- Guards a robot's tool flange from spatter and knocks until a tool is fitted, and gives it a plain face.
- Datum: the flange's front face, 94 mm across; 0° is the direction of its first tool thread.
- In the flange: a 25 mm centring recess 6 mm deep, and four M6 tool threads on a 40 mm circle, 90° apart.
- Screw heads on a 58 mm circle lie just below the face.
- A 4 mm setting pin must reach the flange at 42 mm radius, 22.5°, with the guard in place.
- No load. The user takes it off and may put it back.
- One with each robot, 400 a year.

The user removes this part once and perhaps never refits it, so it should come off with one screw. The flange's own recess makes that possible: a 24.8 mm pilot, 4 mm long, centres the disc, and one countersunk M6 in a tool thread holds it and stops it turning.

It is turned from 6061. A 70 mm boss, 2 mm high, bears on the flange and covers the recess, the tool threads and the sunk screw heads. The 4 mm disc above it matches the flange's 94 mm.

The setting pin passes outside the boss, so only the disc needs an opening. A milled slot, 8 mm wide and about 19 mm long, leaves room round the 4 mm pin. The screw's countersink is 13.4 mm wide, which sets the head flush with the face. The disc is painted grey.

The model, in build123d:

```python
"""Flange disc. The flange's plain face. It guards the seat and threads until a tool takes its place; the zero pin goes in through its window."""

import math
from dataclasses import dataclass
from build123d import *

X, Y, Z = Vector(1, 0, 0), Vector(0, 1, 0), Vector(0, 0, 1)
ORIGIN = Vector(0, 0, 0)
PITCH = {3: 0.5, 4: 0.7, 5: 0.8, 6: 1.0, 8: 1.25, 10: 1.5}  # metric coarse threads
CLEAR = {3: 3.4, 4: 4.5, 5: 5.5, 6: 6.6, 8: 9, 10: 11}  # clearance holes
SINK = {3: 6, 4: 8, 5: 10, 6: 11, 8: 14, 10: 18}  # their counterbores
FIT = 0.03  # a spigot or shaft is this much under its bore
RUN = 0.05  # gap between the parts of a bought unit
LEAD = 0.5  # lead-in chamfer
STOCK = 3  # machining stock on castings


def across(axis, at=0.0):
    """The plane square to an axis: (y, z) across X, (x, z) across Y, (x, y) across Z."""
    axis = Vector(*(abs(v) for v in axis))
    origin = axis * at if isinstance(at, (int, float)) else Vector(at)
    return Plane(origin, x_dir=Y if axis == X else X, z_dir=-Y if axis == Y else axis)


def polar(radius, angle):
    return radius * math.cos(math.radians(angle)), radius * math.sin(math.radians(angle))


def spots(axis, at, points):
    return [across(axis, at).from_local_coords(p) for p in points]


def ring(axis, at, circle, count, start=0.0, without=()):
    """Points on a bolt circle."""
    return spots(axis, at, [polar(circle / 2, start + 360 * k / count) for k in range(count) if k not in without])


def belt_line(circles):
    """The outline drawn taut round circles (u, v, radius), which are listed anticlockwise."""
    normals = [math.degrees(math.atan2(b[1] - a[1], b[0] - a[0]) - math.acos((a[2] - b[2]) / math.dist(a[:2], b[:2])))
               for a, b in zip(circles, circles[1:] + circles[:1])]
    on = lambda c, angle: Vector(c[:2]) + Vector(polar(c[2], angle))
    edges = []
    for k, c in enumerate(circles):
        first, last = normals[k - 1], normals[k]
        edges.append(Edge.make_three_point_arc(on(c, first), on(c, first + (last - first) % 360 / 2), on(c, last)))
        edges.append(Edge.make_line(on(c, last), on(circles[(k + 1) % len(circles)], last)))
    return Face(Wire(edges))


def rounded(corners):
    """A polygon of corners (u, v) or (u, v, radius)."""
    face = Face(Wire.make_polygon([c[:2] for c in corners]))
    for c in corners:
        if len(c) > 2:
            face = face.fillet_2d(c[2], [face.vertices().sort_by_distance(c[:2])[0]])
    return face if face.normal_at().Z > 0 else -face


def turned(profile, axis=Z, centre=ORIGIN):
    """A profile of corners (radius, height) or (radius, height, fillet), revolved about an axis."""
    plane = Plane(centre, x_dir=across(axis).x_dir, z_dir=axis)
    return Solid.revolve(plane * (Plane.XZ * rounded(profile)), 360, Axis(centre, axis))


def toward(point, way, x_dir=None):
    """The place of a piece whose own z points along way."""
    return Plane(point, x_dir=x_dir or across(way).x_dir, z_dir=way).location


@dataclass
class Flat:
    """A face or pocket, milled from the side way down to an outline that lies in place."""
    name: str
    way: Vector
    outline: Face
    height: float = 2 * STOCK

    def solids(self):
        return [Solid.extrude(self.outline, self.way * self.height)]


@dataclass
class Holes:
    """Holes that are drilled, tapped (d is the thread) or reamed; sink (diameter, depth) is a counterbore."""
    name: str
    way: Vector
    points: list
    kind: str
    d: float
    depth: float
    through: bool = False
    sink: tuple = None
    above: float = 0
    spare: float = 1.5  # the drill goes this much deeper than the reamer, and at least so much deeper than the tap
    fine: float = None  # pitch, if not the coarse one
    tip: float = 140  # the angle of the drill's point

    @property
    def pitch(self):
        return self.fine or PITCH.get(self.d, 0)

    @property
    def drill(self):
        return {"drill": self.d, "ream": self.d - 0.2, "tap": round(self.d - self.pitch + 0.001, 1)}[self.kind]

    @property
    def drill_depth(self):
        return self.depth + (0 if self.through else {"drill": 0, "ream": self.spare, "tap": max(3 * self.pitch, self.spare)}[self.kind])

    def solids(self):
        mouth = [(self.sink[0] / 2, self.above), (self.sink[0] / 2, -self.sink[1]), (self.d / 2, -self.sink[1])] if self.sink else [(self.d / 2, self.above)]
        pilot = [(self.drill / 2, -self.depth), (self.drill / 2, -self.drill_depth)] if self.drill_depth > self.depth else []
        point = 0 if self.through else self.drill / 2 / math.tan(math.radians(self.tip / 2))
        profile = [(0, self.above), *mouth, (self.d / 2, -self.depth), *pilot, (0, -self.drill_depth - point)]
        return [turned(profile, self.way, p) for p in self.points]

    def heads(self):
        """Where the heads of screws in these holes bear."""
        return [toward(p - self.way * (self.sink[1] if self.sink else 0), self.way) for p in self.points]

    def threads(self):
        return [{"male": False, "d": self.d, "pitch": self.pitch, "from": list(p), "to": list(p - self.way * self.depth)} for p in self.points]


def bolted(name, way, points, size, depth, sunk=0.0, **more):
    """Clearance holes right through, counterbored if sunk."""
    return Holes(name, way, points, "drill", CLEAR[size], depth, through=True, sink=(SINK[size], sunk) if sunk else None, **more)


def machine(*features):
    """Takes machined features off the part that is being built."""
    for feature in features:
        solids = feature.solids()
        for group in [solids] if isinstance(feature, Holes) else [[s] for s in solids]:
            add(group, mode=Mode.SUBTRACT)


FOREARM_LENGTH = 720
FLANGE_AHEAD = 114
ROLL_OUTPUT = dict(diameter=44, circle=35, face=-177)
ROLL_BEARING = dict(bore=50, race=77, diameter=105, width=15, inner=61, outer=95, seat=-166)  # inner, outer: bolt circles
ADAPTER = dict(diameter=99, back=-174, front=-194, spigot=76, circle=92, bore=22, boss=72)
ROOT_FLANGE = (100, 11)
COLLAR = dict(diameter=104, front=-237, back=-190, lip=4, hole=83.5, edge=2)
TWIST_OUTPUT = dict(diameter=68, circle=58, face=-105)
FLANGE_DIAMETER, FLANGE_THICK, FLANGE_RIM, FLANGE_HUB = 94, 11, 6, 73
TOOL_CIRCLE = 40
TOOL_RECESS = (25, 6)
DISC_THICK, DISC_BOSS, DISC_WINDOW, TWIST_ZERO_ANGLE = 4, (70, 2), (8, 41, 8), 22.5  # the flange's face disc; its boss: diameter, height; its window: width, radius, half angle
ROOT_RECESS = 4
_rim, _bore, _hole, _back = COLLAR["diameter"] / 2, ROOT_FLANGE[0] / 2 + RUN, COLLAR["hole"] / 2, FOREARM_LENGTH + COLLAR["back"]
_seat, _ring, _front = (ADAPTER["back"] - y for y in (ROLL_OUTPUT["face"], ROLL_BEARING["seat"] - ROLL_BEARING["width"], ADAPTER["front"]))
_top, _spigot, _recess, _pilot = _front + ROOT_RECESS - 0.5, (ADAPTER["spigot"] - FIT) / 2, ROLL_OUTPUT["diameter"] / 2, (ROLL_BEARING["bore"] - FIT) / 2
_rim, _hub, _recess, _seat, _step = FLANGE_DIAMETER / 2, FLANGE_HUB / 2, TWIST_OUTPUT["diameter"] / 2, FLANGE_THICK - FLANGE_AHEAD - TWIST_OUTPUT["face"], FLANGE_THICK - FLANGE_RIM
DISC_FACE = DISC_BOSS[1] + DISC_THICK
_pilot, _boss = TOOL_RECESS[0] / 2 - 0.1, DISC_BOSS[0] / 2
DISC_PROFILE = [(0, -DISC_THICK), (_pilot - LEAD, -DISC_THICK), (_pilot, LEAD - DISC_THICK), (_pilot, 0), (_boss, 0), (_boss, DISC_BOSS[1]),
                (_rim - LEAD, DISC_BOSS[1]), (_rim, DISC_BOSS[1] + LEAD), (_rim, DISC_FACE - LEAD), (_rim - LEAD, DISC_FACE), (0, DISC_FACE)]
DISC_BOLT, DISC_SINK = bolted("screw", Z, ring(Z, DISC_FACE, TOOL_CIRCLE, 1, 180), 6, DISC_FACE), 13.44  # countersink for ISO 10642
DISC_SLOT = Flat("window", Z, across(Z, DISC_BOSS[1] - 0.5) * belt_line([(*polar(DISC_WINDOW[1], TWIST_ZERO_ANGLE + side * DISC_WINDOW[2]), DISC_WINDOW[0] / 2) for side in (-1, 1)]))

with BuildPart() as face:
    add(turned(DISC_PROFILE))
    with Locations(*DISC_BOLT.points):
        CounterSinkHole(DISC_BOLT.d / 2, DISC_SINK / 2, counter_sink_angle=90)
    machine(DISC_SLOT)

result = face.part
```
